- Holds the outboard bearing and the seal of a wheel shaft on an outdoor robot, and locates the shaft endwise.
- Datum: outer face of the mounting plate, on the shaft's axis; z points out to the wheel.
- Plate: 3 mm thick, hole 46.25. Behind it a wall with a 36 mm hole closes the bearing's inner side at z = -3. Three M5 threads on a 62 circle.
- Bearing: 17 x 40 x 12, from z = -3 to 9. It is already tight on the shaft when this part is pushed over it.
- Shaft seal: 17 x 30 x 7.
- Near the axis, the wheel's rotating parts begin at z = 26.
- Loads: 1 kN radial, 108 N endwise either way, 120 rpm.
- Spray must not pass the shaft or the joint with the plate.
- Twenty a year.

Because the bearing arrives on its shaft, its outer ring must slide into this part. The bore is therefore 40.01 mm, with a chamfered mouth. A shoulder at z = 9.1 leaves 0.1 mm of end play, so the shoulder takes outward thrust and the wall takes inward thrust.

All the critical faces are round and share one axis, which makes this a turned part in 6061. It is anodised black, with the seats masked to keep their size.

The 46 mm spigot leaves 3 mm of metal round the bearing. Beyond the shoulder a 30 mm bore takes the seal, which is pressed in from the bearing's side against a 2 mm lip. The body ends at 19.5 mm, 6.5 short of the wheel's parts.

The flange is 74 x 6 mm with three 5.5 mm holes. Inside them a groove 2 wide and 1.15 deep takes a 1.5 mm O-ring, squeezed by 0.35 mm against the plate.

The part in CadQuery (millimetres):

```python
"""Outer housing."""

import cadquery as cq

PLATE = 3
HOUSING_D = 74
HOUSING_PCD = 62
SPIGOT_D = 46
OUTER_FLANGE = 6
OUTER_H = 19.5
END_PLAY = 0.1
FLANGE_RING = 48
RING_GROOVE = (2, 1.15)
OUTER_BEARING = (17, 40, 12)
SEAL = (17, 30, 7)
GLIDE = 0.01
LEAD_IN = 0.5
END_BREAK = 1
CLEAR = {3: 3.4, 4: 4.5, 5: 5.5, 6: 6.6, 8: 9}  # ISO 273

OUTER_SEAT = OUTER_BEARING[2] + END_PLAY - PLATE
SEAL_SEAT = OUTER_H - 2

# A flanged bearing housing; z = 0 is the face that lies on the plate.
r, rim, low = SPIGOT_D / 2, HOUSING_D / 2, 0.2 - PLATE
bearing_r, seal_r = (OUTER_BEARING[1] + GLIDE) / 2, SEAL[1] / 2

# Half the section, as (radius, z)
section = [
    (r - LEAD_IN, low),
    (r, low + LEAD_IN),
    (r, 0),
    (rim - LEAD_IN, 0),
    (rim, LEAD_IN),
    (rim, OUTER_FLANGE - LEAD_IN),
    (rim - LEAD_IN, OUTER_FLANGE),
    (r, OUTER_FLANGE),
    (r, OUTER_H - END_BREAK),
    (r - END_BREAK, OUTER_H),
    (11, OUTER_H),
    (11, SEAL_SEAT),
    (seal_r, SEAL_SEAT),
    (seal_r, OUTER_SEAT + 1 + LEAD_IN),
    (seal_r + LEAD_IN, OUTER_SEAT + 1),
    (17.5, OUTER_SEAT + 1),
    (17.5, OUTER_SEAT),
    (bearing_r, OUTER_SEAT),
    (bearing_r, low + LEAD_IN),
    (bearing_r + LEAD_IN, low),
]

body = cq.Workplane("XZ").polyline(section).close().revolve(360, (0, 0, 0), (0, 1, 0))

flange_holes = (
    cq.Workplane("XY")
    .polarArray(HOUSING_PCD / 2, -90, 360, 3)
    .circle(CLEAR[5] / 2)
    .extrude(OUTER_H)
)

ring_groove = (
    cq.Workplane("XY")
    .circle(FLANGE_RING / 2 + RING_GROOVE[0])
    .circle(FLANGE_RING / 2)
    .extrude(RING_GROOVE[1])
)

result = body.cut(flange_holes).cut(ring_groove)
```
